Design the piece that joins a robot's rotating turret to its base reducer and carries the base motor, shaft down. Datum: the reducer's output face, up positive.

- Reducer: output nose 136 mm, bore 40, six M12 threads on a 84 circle, and a 10 mm pin hole on that circle midway between two threads. A 2.5 mm O-ring, 54 outside, seals the face. The fixed case begins at -10.
- Turret: bore 172 from +6 to +22, seat facing down at +6, eight M8 threads on a 192 circle, one 8 mm dowel hole on it, midway between two threads.
- Motor: face at +46, 130 square, spigot 110 × 6, four M8 screws on a 145 circle.
- A 35 × 52 × 7 lip seal runs on the motor's gear sleeve.
- Cables pass outside radius 112 below the turret.

Peak torque is 1,029 N m. Grease must enter from above, 76 mm from the axis and 90° clockwise from the turret's dowel hole as seen from above, and reach the reducer's bore. Yearly need: 600.

Three neighbours must share one axis, so I turn the hub from 6061-T6 in two chuckings and then drill it.

Below, a 136 mm recess 4 mm deep centres it on the reducer; a second step holds the O-ring. Above, the 110 mm motor seat and the 52 mm seal seat are bored together. A 212 mm flange, 10 mm thick, bears on the turret's seat and stays inside the cables.

Torque passes by friction. Six M12 screws at 41 kN give 6 × 41 kN × 0.042 m × 0.15 = 1,550 N m, above the 1,029 N m peak. Their heads sit on washers in 25 mm counterbores under the motor, with 24 mm of metal below. The pin only clocks the hub, and its collar sits in a small counterbore.

Grease goes down a 4 mm hole beside the motor and along a radial 5 mm passage to the centre bore. The passage runs midway between two M12 screws. A thread at its outer end takes a plug.

The part in build123d (millimetres):

```python
"""Turret hub. The reducer's output face, the brief's datum, lies at z = 180; z points up."""

from math import cos, radians, sin, tan
from typing import NamedTuple
from build123d import *

SHOULDER_X, SHOULDER_Z = -195, 465
PITCH = {3: 0.5, 4: 0.7, 5: 0.8, 6: 1, 8: 1.25, 10: 1.5, 12: 1.75}
CLEAR = {3: 3.4, 4: 4.5, 5: 5.5, 6: 6.6, 8: 9, 10: 11, 12: 13.5}
LEAD_IN = 0.5
SEAL_LEAD, SEAL_CONE = 2.5, 20  # length and angle of the cone over which an O-ring or a lip seal goes in


class Servo(NamedTuple):
    frame: float
    length: float
    corner: float
    flange: float
    spigot: float
    spigot_h: float
    circle: float
    screw: int
    shaft: float
    shaft_l: float
    key: float
    key_l: float
    end_screw: int
    cap: float


LARGE = Servo(130, 158, 12, 14, 110, 6, 145, 8, 22, 40, 6, 25, 6, 42)


class Cycloid(NamedTuple):
    nose: float
    nose_h: float
    case: float
    flange: float
    flange_top: float
    seat: float
    length: float
    circle: float
    screw: int
    out_circle: float
    out_screw: int
    dowel: float
    bore: float
    pinion: float
    sleeve: float
    crank: float
    bearing: float
    cord: float
    face_seal: float


SIZE_40 = Cycloid(136, 10, 160, 190, 30, 54, 76, 175, 8, 84, 12, 10, 40, 22, 35, 36, 12, 2.5, 54)
OUT_SCREWS = 6
SQUEEZED = 0.8  # what is left of an O-ring's cord
DIAMOND_COLLAR = 1
DIAMOND_SUNK = 0.2
NOSE_IN = 4  # depth of the recess that centres a link on a carrier
SEAL_W = 7
LARGE_SEAL = (35, 52)
BOLT_WASHER = (13, 24, 2.5)
J1_OUT_Z, J1_MOTOR_Z = 180, 226
HUB_D, HUB_PLAY, HUB_FLANGE_D, HUB_CIRCLE, HUB_SEAT_Z, HUB_RING_TOP = 172, 0.12, 212, 192, 186, 202
HUB_DOWEL_SIZE = (8, 20)
J2_MOTOR_Y = -40


def polar(r, angle, centre=(0, 0)):
    return centre[0] + r * cos(radians(angle)), centre[1] + r * sin(radians(angle))


def circle_of(count, d, start=None):
    """Evenly spaced points; by default they straddle the x axis."""
    return [polar(d / 2, (180 / count if start is None else start) + 360 * k / count) for k in range(count)]


def facing(point, out):
    """A place whose z axis points out of a face."""
    out = Vector(out).normalized()
    across = Vector(0, 1, 0) if abs(out.X) > 0.999 else Vector(1, 0, 0)
    return Plane(origin=point, x_dir=across - out * across.dot(out), z_dir=out).location


def near(y, at=(0, 0)):
    """On a face that looks toward -y; its x and y are the piece's x and z."""
    return facing((at[0], y, at[1]), (0, -1, 0))


def top(z, at=(0, 0)):
    return facing((*at, z), (0, 0, 1))


def under(z, at=(0, 0)):
    return facing((*at, z), (0, 0, -1))


SHOULDER = (SHOULDER_X, SHOULDER_Z)


class Holes(NamedTuple):
    """Like holes in one face. kind: drill, ream or tap; sink: a counterbore (d, depth); cone: a countersink's diameter."""
    at: Location
    points: list
    d: float
    depth: float
    kind: str = "drill"
    through: bool = False
    sink: tuple = None
    cone: float = 0
    fine: float = 0

    @property
    def pitch(self):
        return self.fine or PITCH[self.d]

    @property
    def drill_depth(self):
        return self.depth + (0 if self.through else {"drill": 0, "ream": 1, "tap": 3 * self.pitch if self.kind == "tap" else 0}[self.kind])

    def places(self, down=None):
        """Where the screws' heads bear."""
        return [self.at * Pos(*p, -(down if down is not None else self.sink[1] if self.sink else 0)) for p in self.points]


class Seat(NamedTuple):
    """A stepped bore: (diameter, depth from the face), each step with a lead-in; sealed: the steps that take an O-ring or a lip seal."""
    at: Location
    steps: list
    sealed: tuple = ()

    def lead(self, k):
        """The width and the length of a step's lead-in."""
        if k not in self.sealed:
            return LEAD_IN, LEAD_IN
        length = SEAL_LEAD if self.steps[k][0] > LARGE_SEAL[1] else SEAL_LEAD / 2
        return length * tan(radians(SEAL_CONE)), length

    def profile(self):
        """(radius, depth) points from the mouth to the floor."""
        starts = [0, *[depth for _, depth in self.steps]]
        return [p for k, (d, depth) in enumerate(self.steps) for p in ((d / 2 + self.lead(k)[0], starts[k]), (d / 2, starts[k] + self.lead(k)[1]), (d / 2, depth))]


def turned(profile, at=Location(), mode=Mode.ADD):
    """Revolves (radius, height) points about the z axis of a place; a third number rounds that corner."""
    with BuildSketch(mode=Mode.PRIVATE) as section:
        Polygon(*[p[:2] for p in profile], align=None)
        for p in profile:
            if len(p) == 3:
                fillet(section.vertices().sort_by_distance(p[:2])[0], p[2])
    plane = Plane(at)
    revolve(at * Plane.XZ.location * section.sketch.face(), Axis(plane.origin, plane.z_dir), mode=mode)


def drilled(*groups):
    for h in groups:
        r, mouth = h.d / 2, 1 if h.sink else 0.01
        profile = [(0, mouth), (h.sink[0] / 2, mouth), (h.sink[0] / 2, -h.sink[1]), (r, -h.sink[1])] if h.sink else [(0, 0), (h.cone / 2, 0), (r, r - h.cone / 2)] if h.cone else [(0, 2), (r, 2)]
        end = h.depth + (0.5 if h.through else 0)
        profile += [(r, -end)]
        if h.drill_depth > h.depth:
            core = r - (h.pitch / 2 if h.kind == "tap" else 0.1)
            profile += [(core, -end), (core, -h.drill_depth)]
        with BuildPart(mode=Mode.PRIVATE) as hole:
            turned(profile + [(0, profile[-1][1])])
        add([place * hole.part for place in h.places(0)], mode=Mode.SUBTRACT)


def bored(*seats):
    for seat in seats:
        turned([(0, 0), *[(r, -depth) for r, depth in seat.profile()], (0, -seat.steps[-1][1])], seat.at, Mode.SUBTRACT)


def motor_holes(at, size, depth, through=False):
    return Holes(at, circle_of(4, size.circle), size.screw, depth, "tap", through)


def collar_seat(hole):
    """The hole, counterbored for a diamond pin's collar."""
    return hole._replace(sink=(hole.d + 2 * DIAMOND_COLLAR + 0.5, DIAMOND_COLLAR + DIAMOND_SUNK))


def carrier_dowel(at, size):
    return Holes(at, [(size.out_circle / 2, 0)], size.dowel, size.dowel + 1, "ream")


def carrier_seat(at, size):
    """The recess that centres a link on a carrier, and the one for the O-ring that keeps the grease in."""
    return Seat(at, [(size.nose, NOSE_IN), (size.face_seal, NOSE_IN + SQUEEZED * size.cord)])


J2_SUMP_Y = -20
J2_MOTOR_SEAT = Seat(near(J2_MOTOR_Y, SHOULDER), [(LARGE.spigot, LARGE.spigot_h + 1), (LARGE_SEAL[1], LARGE.spigot_h + 1 + SEAL_W), (44, J2_SUMP_Y - J2_MOTOR_Y)], (1,))
HUB_SEAT = Seat(under(HUB_SEAT_Z), [(HUB_D, HUB_RING_TOP - HUB_SEAT_Z)])
HUB_SEAT_HOLES = Holes(HUB_SEAT.at, circle_of(8, HUB_CIRCLE), 8, HUB_RING_TOP - HUB_SEAT_Z, "tap", True)
TURRET_DOWEL = Holes(HUB_SEAT.at, [(HUB_CIRCLE / 2, 0)], HUB_DOWEL_SIZE[0], HUB_DOWEL_SIZE[1] / 2 + 1, "ream")
HUB_BOTTOM = J1_OUT_Z - NOSE_IN
HUB_NOSE_SEAT = carrier_seat(under(HUB_BOTTOM), SIZE_40)
J1_CLOCK = Rot(0, 0, 180 / OUT_SCREWS)  # the grease passage runs between two bolts
HUB_MOTOR_SEAT = Seat(top(J1_MOTOR_Z), [*J2_MOTOR_SEAT.steps[:2], (44, J1_MOTOR_Z - J1_OUT_Z)], (1,))
HUB_MOTOR_HOLES = motor_holes(top(J1_MOTOR_Z), LARGE, 18)
HUB_CARRIER_HOLES = Holes(J1_CLOCK * top(J1_MOTOR_Z - LARGE.spigot_h - 1), circle_of(OUT_SCREWS, SIZE_40.out_circle), CLEAR[12], J1_MOTOR_Z - LARGE.spigot_h - 1 - J1_OUT_Z, through=True, sink=(BOLT_WASHER[1] + 1, 15))
HUB_FLANGE_HOLES = Holes(under(HUB_BOTTOM), HUB_SEAT_HOLES.points, CLEAR[8], HUB_SEAT_Z - HUB_BOTTOM, through=True)
HUB_TURRET_DOWEL = Holes(HUB_FLANGE_HOLES.at, TURRET_DOWEL.points, TURRET_DOWEL.d, HUB_FLANGE_HOLES.depth, "ream", True)
HUB_DOWEL = collar_seat(carrier_dowel(J1_CLOCK * under(J1_OUT_Z), SIZE_40))
J1_NIPPLE_AT, J1_PASSAGE_DEEP = (0, -LARGE.frame / 2 - 11), 19
J1_NIPPLE, J1_PASSAGE = top(J1_MOTOR_Z, J1_NIPPLE_AT), near((HUB_PLAY - HUB_D) / 2, (0, J1_MOTOR_Z - J1_PASSAGE_DEEP))
J1_GREASE = [Holes(J1_NIPPLE, [(0, 0)], 8, 8, "tap", fine=1), Holes(J1_NIPPLE, [(0, 0)], 4, J1_PASSAGE_DEEP - 1),
             Holes(J1_PASSAGE, [(0, 0)], 6, 8.5, "tap"), Holes(J1_PASSAGE, [(0, 0)], 5, HUB_D / 2 - 21, through=True)]
HUB_OUTSIDE = [(HUB_FLANGE_D / 2 - 1, HUB_BOTTOM), (HUB_FLANGE_D / 2, HUB_BOTTOM + 1), (HUB_FLANGE_D / 2, HUB_SEAT_Z), ((HUB_D - HUB_PLAY) / 2, HUB_SEAT_Z), ((HUB_D - HUB_PLAY) / 2, J1_MOTOR_Z - 1), ((HUB_D - HUB_PLAY) / 2 - 1, J1_MOTOR_Z)]

with BuildPart() as hub:
    turned([(0, HUB_BOTTOM), *HUB_OUTSIDE, (0, J1_MOTOR_Z)])
    bored(HUB_NOSE_SEAT, HUB_MOTOR_SEAT)
    drilled(HUB_MOTOR_HOLES, HUB_CARRIER_HOLES, HUB_FLANGE_HOLES, HUB_DOWEL, HUB_TURRET_DOWEL, *J1_GREASE)

result = hub.part
```
